A ball-shaped drone cage, 200 mm across, is made of two equal half shells. This part joins them at the equator and carries the aircraft inside. Radii are from the vertical axis, z from the equator.

- Half shells: rims at z ±0.5, between radii 97.5 and 98.7. Each has eight posts, 18.2 wide, at 0°, 45° and so on. Midway between posts is an opening whose sill, about 11 long, lies at z ±5.7 with its inner face at radius 97.1.
- Each half goes on by hand, comes off for replacement, and must not turn.
- Aircraft: six bosses, nominally 3.8 in diameter but 3.7 at the lower end through draft, at radius 90.5 and at 45°, 90°, 135°, 225°, 270° and 315°. They end at z +0.5 and take 1.7 mm screws from below. Their radius may differ from this part's by 0.3 through shrinkage.
- A knock of 2.6 J in line with a boss must not load its screw sideways.
- Blades sweep above z 11.
- 30,000 a year.

The halves must snap on and come off again, so I mould the band in polypropylene. A hook 1.2 mm thick and 5.4 mm long, bent 0.9 mm, strains about 5.6 %, which this material stands.

The section is a wall 9 mm high and 1.15 mm thick, with a 1 mm flange inward on which both rims rest. Eight hooks point up and eight down. They sit 1.6° to either side of each opening's middle, so each has its own window through the flange. The opposite half of the mould reaches through that window to form the barb, and no slides are needed.

Each post stands in a pocket between two keys, with 0.15 mm of play a side, which stops the half turning.

The six screw seats have radial slots of 2.6 × 1.9 mm for the difference in shrinkage. A shoulder stands about 0.35 mm behind each boss. The screw has 0.45 mm along its slot, so the shoulder takes a knock in that direction first.

The part in CadQuery (millimetres):

```python
"""Band."""

import math
import cadquery as cq

DRAFT = 1  # degrees
SHUT_OFF = 3  # on windows in which the mould's halves shut on each other
CLEAR_D = 1.9
BOSS_D = 3.8
CAGE_R = 100
CELLS = 8  # posts in each half, and openings between them
CELL_TURN = 360 / CELLS
OVAL_SILL = 5.7
POST_WIDE = 18.2
BAND_HIGH, BAND_WALL = 9, 1.15
FLANGE_R, FLANGE_THICK = 95.3, 1
RIM_Z = FLANGE_THICK / 2
HOOK_R, HOOK_THICK, HOOK_WIDE, HOOK_ASIDE = 95.7, 1.2, 4.6, 1.6  # wide at the root; aside in degrees
HOOK_Z, HOOK_TIP, HOOK_BARB = OVAL_SILL + 0.2, 2, 1.05
POCKET_R, POCKET_TOP, POCKET_PLAY, KEY_THICK = 96.1, 3, 0.15, 1.3  # each post stands in a pocket, between two keys
SEAT_AT, SEAT_FROM, SEAT_WIDE, SEAT_THICK = 90.5, 87.5, 6.2, 1.5
SEAT_SLOT, SEAT_PLAY = (2.6, CLEAR_D), 0.3  # band and frame shrink unlike: radial slots for the screws, and play at the shoulders
SEAT_TURNS = (45, 90, 135, 225, 270, 315)
WALL = 1


def oblong(x0, x1, y0, y1, z):
    return cq.Wire.makePolygon([(x0, y0, z), (x1, y0, z), (x1, y1, z), (x0, y1, z)], close=True)


def run(high, draft=SHUT_OFF):
    """How far a face with this draft leans over that height."""
    return abs(high) * math.tan(math.radians(draft))


def wedge(x0, x1, y0, y1, z0, z1, drafts):
    """An oblong laid at z0 and drawn out to z1, with a draft of its own on each side: at x0, x1, y0 and y1."""
    left, right, back, front = (run(z1 - z0, draft) for draft in drafts)
    outlines = [oblong(x0, x1, y0, y1, z0), oblong(x0 + left, x1 - right, y0 + back, y1 - front, z1)]
    return cq.Workplane(obj=cq.Solid.makeLoft(outlines, True))


def turned(body, angle):
    return body.rotate((0, 0, 0), (0, 0, 1), angle)


def at_hook_places(body):
    """A hook up and a hook down at each oval opening."""
    up = turned(body, HOOK_ASIDE)
    down = up.rotate((0, 0, 0), (1, 0, 0), 180)
    return [turned(b, (k + 0.5) * CELL_TURN) for k in range(CELLS) for b in (up, down)]


def hook_window():
    """The way through the flange by which the mould reaches under a barb."""
    face = HOOK_R + HOOK_THICK
    return wedge(face, face + 1.7, -HOOK_WIDE / 2, HOOK_WIDE / 2, -RIM_Z, HOOK_Z, (DRAFT, SHUT_OFF, SHUT_OFF, SHUT_OFF))


def make_hook():
    face = HOOK_R + HOOK_THICK
    lead_in = (
        cq.Workplane("XZ")
        .polyline([(face - 0.3, HOOK_Z + HOOK_TIP), (face + HOOK_BARB + 0.4, HOOK_Z), (face + HOOK_BARB + 0.4, HOOK_Z + HOOK_TIP)])
        .close()
        .extrude(HOOK_WIDE, both=True)
    )
    return wedge(
        HOOK_R, face + HOOK_BARB + 0.2, -HOOK_WIDE / 2, HOOK_WIDE / 2, -RIM_Z, HOOK_Z + HOOK_TIP, (DRAFT, DRAFT, SHUT_OFF, SHUT_OFF)
    ).cut(lead_in)


def make_pocket(inner):
    """Its back keeps the post against the band's wall, and its keys keep the half from turning."""
    key = POST_WIDE / 2 + POCKET_PLAY
    span = math.degrees(math.asin((key + KEY_THICK / 2) / POCKET_R))
    lean = run(POCKET_TOP, 2)
    back = (
        cq.Workplane("XZ")
        .polyline([(POCKET_R, 0), (POCKET_R + WALL, 0), (POCKET_R + WALL - lean, POCKET_TOP), (POCKET_R + lean, POCKET_TOP)])
        .close()
        .revolve(2 * span, (0, 0, 0), (0, 1, 0))
    )
    keys = (
        cq.Workplane("YZ", origin=(POCKET_R - 0.7, 0, 0))
        .polyline([(key, 0), (key + KEY_THICK, 0), (key + KEY_THICK - 0.1, POCKET_TOP + 0.4), (key + 0.6, POCKET_TOP + 0.4), (key + 0.05, POCKET_TOP - 1)])
        .close()
        .extrude(inner - POCKET_R + 0.6)
        .mirror("XZ", union=True)
    )
    return turned(back, -span).union(keys).mirror("XY", union=True)


def make_seat():
    """A channel that stands out from a pocket; in a knock its shoulder meets the frame's boss before the slot's end meets the screw."""
    shoulder = SEAT_AT + BOSS_D / 2 + SEAT_PLAY
    side = (SEAT_WIDE - WALL) / 2
    middle = (SEAT_FROM + POCKET_R + 1) / 2
    sides = (
        cq.Workplane("XY")
        .pushPoints([(middle, -side), (middle, side)])
        .rect(POCKET_R - SEAT_FROM, WALL)
        .extrude(POCKET_TOP - 0.1, taper=2)
        .mirror("XY", union=True)
    )
    floor = (
        cq.Workplane("XY", origin=(SEAT_FROM, -SEAT_WIDE / 2, RIM_Z - SEAT_THICK))
        .box(POCKET_R + 0.6 - SEAT_FROM, SEAT_WIDE, SEAT_THICK, centered=False)
        .edges("|Z")
        .fillet(0.5)
    )
    stop = (
        cq.Workplane("XZ")
        .polyline([(shoulder, 0), (shoulder + 1.2, 0), (shoulder + 1.1, POCKET_TOP - 0.1), (shoulder + 0.5, POCKET_TOP - 0.1), (shoulder + 0.03, POCKET_TOP - 0.9)])
        .close()
        .extrude(SEAT_WIDE / 2 - 0.5, both=True)
    )
    slot = cq.Workplane("XY", origin=(SEAT_AT, 0, RIM_Z)).slot2D(*SEAT_SLOT).extrude(-SEAT_THICK)
    return floor.union(sides).union(stop).cut(slot)


def make_band():
    inner, edge, lean = CAGE_R - BAND_WALL, BAND_HIGH / 2, 0.06
    points = [
        (FLANGE_R, -RIM_Z), (inner, -RIM_Z), (inner + lean, -edge), (CAGE_R - lean, -edge), (CAGE_R, 0),
        (CAGE_R - lean, edge), (inner + lean, edge), (inner, RIM_Z), (FLANGE_R, RIM_Z),
    ]
    section = cq.Sketch().polygon([*points, points[0]]).vertices(">Y or <Y").fillet(0.35).reset()
    band = cq.Workplane("XZ").placeSketch(section).revolve(360, (0, 0, 0), (0, 1, 0))
    for hook in at_hook_places(make_hook()):
        band = band.union(hook)
    for window in at_hook_places(hook_window()):
        band = band.cut(window)
    pocket = make_pocket(inner)
    for k in range(CELLS):
        band = band.union(turned(pocket, k * CELL_TURN))
    seat = make_seat()
    for turn in SEAT_TURNS:
        band = band.union(turned(seat, turn))
    return band


result = make_band()
```
